The ram housing of a seam welder is live at about 10 V and is bolted to the end of an earthed steel arm. This part lies between them and keeps weld current out of the frame.

Heights are from the housing's lower edge.

- Housing face: 192 mm wide, 354 high, with two pockets, each 74 x 143 mm.
- Arm's end face: 192 mm wide, reaching up to 342.
- Six M12 screws at 77 mm either side of the middle, at heights 34, 139 and 292. They thread into the arm and pass the housing in insulating bushes, in 16 mm holes that end at this part; the bushes stop 0.5 mm short of it.
- Each screw clamps with about 20 kN. Welding pushes the housing up with 7.85 kN.
- The joint may not creep or soften; splash water and oil reach it.
- At least 2 mm between live and earthed metal.
- Thirty needed each year.

The joint needs a stiff insulator that keeps its thickness under the screws, so rubber or a soft plastic is out. Phenolic laminate does the job and is routed from sheet without tooling.

The sheet is 3 mm thick, against the 2 mm asked. It covers the housing's whole face, 192 x 354 mm, so no live edge faces the arm bare. Clamping presses it with 6 x 20,000 / (192 x 342 - 2 x 74 x 143) = 2.7 MPa, which is little for laminate. The 7.85 kN push needs a friction coefficient of only 7.85 / 120 = 0.07.

The six holes are 12.5 mm, not the housing's 16. The sheet therefore reaches in under the end of each insulating bush and narrows the open path from the live housing to the screw to the 0.5 mm gap at the bush's end.

Through that gap the housing is (16 - 12) / 2 = 2 mm from a screw in the middle of its hole. The bush, 15.8 mm outside and 12.3 mm inside, lets the screw sit 0.1 + 0.15 = 0.25 mm off the middle, which leaves 1.75 mm and misses the 2 mm asked. The housing's six holes must be countersunk at 90 degrees to 19 mm on this part's side: the way round the bush's end is then at least 1.75 + 0.7 = 2.4 mm. The sheet stays as drawn.

CAD program (build123d, mm):

```python
"""Nose insulator, lying on its arm side: the origin is in its middle, 177 above the housing's lower edge, and y points up."""

from build123d import *

UP = (0, 0, 1)
RIGHT = (1, 0, 0)
BACK = (0, 1, 0)
SIDES = (1, -1)
CUT = Mode.SUBTRACT


def at(x=0, y=0, z=0, way=UP, x_dir=None):
    """A place on a face, with its own z pointing out of that face."""
    return Location(Plane((x, y, z), x_dir or (RIGHT if abs(way[0]) < 0.9 else BACK), way))


def span(width, middle=0):
    return middle - width / 2, middle + width / 2


LAMINATE = 3
INS_HOLE = 12.5
ARM_TIP_W = 192
GUIDE_H = 354
GUIDE_SCREWS = [(s * 77, z) for s in SIDES for z in (34, 139, 292)]


def drill(d, depth, *places):
    with Locations(*places):
        Cylinder(d / 2, depth, align=(Align.CENTER, Align.CENTER, Align.MAX), mode=CUT)


def on_top(points, z):
    return [at(x, y, z) for x, y in points]


def outline(points, plane=Plane.XY):
    """A closed sketch through (u, v) or (u, v, corner radius)."""
    with BuildSketch(plane) as sketch:
        Polygon(*[p[:2] for p in points], align=None)
        for u, v, radius in [p for p in points if len(p) == 3 and p[2]]:
            fillet(sketch.vertices().sort_by_distance((u, v, 0))[0], radius)
    return sketch.sketch


def oblong(u, v, radius=0):
    return [(u[0], v[0], radius), (u[1], v[0], radius), (u[1], v[1], radius), (u[0], v[1], radius)]


def centred(size, radius=0):
    return oblong(span(size[0]), span(size[1]), radius)


def along_z(points, z, mode=Mode.ADD):
    extrude(outline(points, Plane.XY.offset(min(z))), abs(z[1] - z[0]), dir=UP, mode=mode)


size = (ARM_TIP_W, GUIDE_H)
t = LAMINATE
holes = [(x, z - GUIDE_H / 2) for x, z in GUIDE_SCREWS]
d = INS_HOLE
radius = 0

with BuildPart() as part:
    along_z(centred(size, radius), (0, t))
    if holes:
        drill(d, t, *on_top(holes, t))

result = part.part
```
